Workpieces with a flat foot, up to 208 mm wide and 100 mm long, are clamped on a moving carriage. This piece is what the foot lies on. Coordinates start at the middle of the carriage's front top edge: x sideways, y rearward.

- The foot must lie 12 mm above the carriage, with its rear edge at y = 130.
- The carriage offers M5 threads at x = −77, 0 and 77, y = 97, and 5 mm dowels, 8 mm proud, at x = ±64, y = 52.
- A stop bar stands on this piece behind the foot. Its M5 screws come down at x = ±60, y = 142 and enter by 9.5 mm.
- Neighbours leave 224 mm in width, and y = 19 to 152.
- Loads: 20 N of workpiece, 50 N down at each rear corner, 170 N rearward on the stop bar.
- Parts are changed by hand, in a dry room. Quantity: one a year.

The foot covers the row of fixing screws, so nothing may stand above the surface. The three M5 screws are therefore countersunk.

The piece is a plain slab of 223.8 × 132.8 × 12 mm, milled from aluminium 6061-T6. It fills the space between its neighbours with 0.1 mm at each side, so a foot of any permitted width is supported right out to its corners, where the clamps press. From front to rear the neighbours leave 152 − 19 = 133 mm. A slab of that length would have no play, so it is 132.8 mm long, with 0.1 mm at each end. A thickness of 12 mm sets the height directly and holds the stop bar's threads, which run right through.

Two dowel holes of 5.03 mm slip over the carriage's dowels. The rearward push is then 170 / 2 = 85 N on each dowel, and the floor returns to the same place after it has been off. The dowel holes are reamed with the outline, in one set-up. Beyond the holes for screws and dowels the slab has none, because no other screw, pin or line passes through it. It is anodised, because workpieces slide on it. The dowel holes are masked for this: a film 0.02 mm thick, half of it growth, would narrow them by 0.02 mm, and the largest dowel, 5.012 mm, leaves only 0.018 mm of play.

The part in build123d (millimetres):

```python
"""Nest floor."""

from build123d import *

X, Y, Z = Vector(1, 0, 0), Vector(0, 1, 0), Vector(0, 0, 1)
SIDES = (-1, 1)
CLEARANCE = {3: 3.4, 4: 4.5, 5: 5.5, 6: 6.6}
EASY = 0.03
FLOOR_W, FLOOR_Y, FLOOR_T = 223.8, (19.1, 151.9), 12  # 0.1 of play at each side and end
FLOOR_SCREWS = [(x, 97, FLOOR_T) for x in (-77, 0, 77)]
FLOOR_DOWELS = [(-64, 52), (64, 52)]
REAR_BAR_SCREWS = [(s * 60, 142) for s in SIDES]


def span(size):
    """A pair stands as it is; a single size lies about the middle."""
    return sorted(size) if isinstance(size, (tuple, list)) else (-size / 2, size / 2)


def seats(points, way, sink=0):
    """Places whose -z points along way, sunk so far below each point."""
    across = X if abs(way.X) < 0.9 else Y
    return [Plane(Vector(p) + way * sink, x_dir=across, z_dir=-way).location for p in points]


def block(x, y, z, mode=Mode.ADD):
    x, y, z = span(x), span(y), span(z)
    with Locations((x[0], y[0], z[0])):
        Box(x[1] - x[0], y[1] - y[0], z[1] - z[0], align=Align.MIN, mode=mode)


def rods(d, points, way, length, sink=0, mode=Mode.ADD):
    with Locations(*seats(points, way, sink)):
        Cylinder(d / 2, length, align=(Align.CENTER, Align.CENTER, Align.MAX), mode=mode)


def drill(d, points, way, depth, sink=0):
    rods(d, points, way, depth, sink, Mode.SUBTRACT)


def taper(d, small, points, way):
    """A 90 degree countersink from d down to small."""
    with Locations(*seats(points, way)):
        Cone(small / 2, d / 2, (d - small) / 2, align=(Align.CENTER, Align.CENTER, Align.MAX), mode=Mode.SUBTRACT)


def countersink(m, points, way, through):
    drill(CLEARANCE[m], points, way, through)
    taper(2.24 * m, CLEARANCE[m], points, way)


def flat(points, z):
    return [(u, v, z) for u, v in points]


with BuildPart() as floor:
    block(FLOOR_W, FLOOR_Y, (0, FLOOR_T))
    countersink(5, FLOOR_SCREWS, -Z, FLOOR_T)
    drill(5 + EASY, flat(FLOOR_DOWELS, FLOOR_T), -Z, FLOOR_T)
    drill(5, flat(REAR_BAR_SCREWS, FLOOR_T), -Z, FLOOR_T)

result = floor.part
```
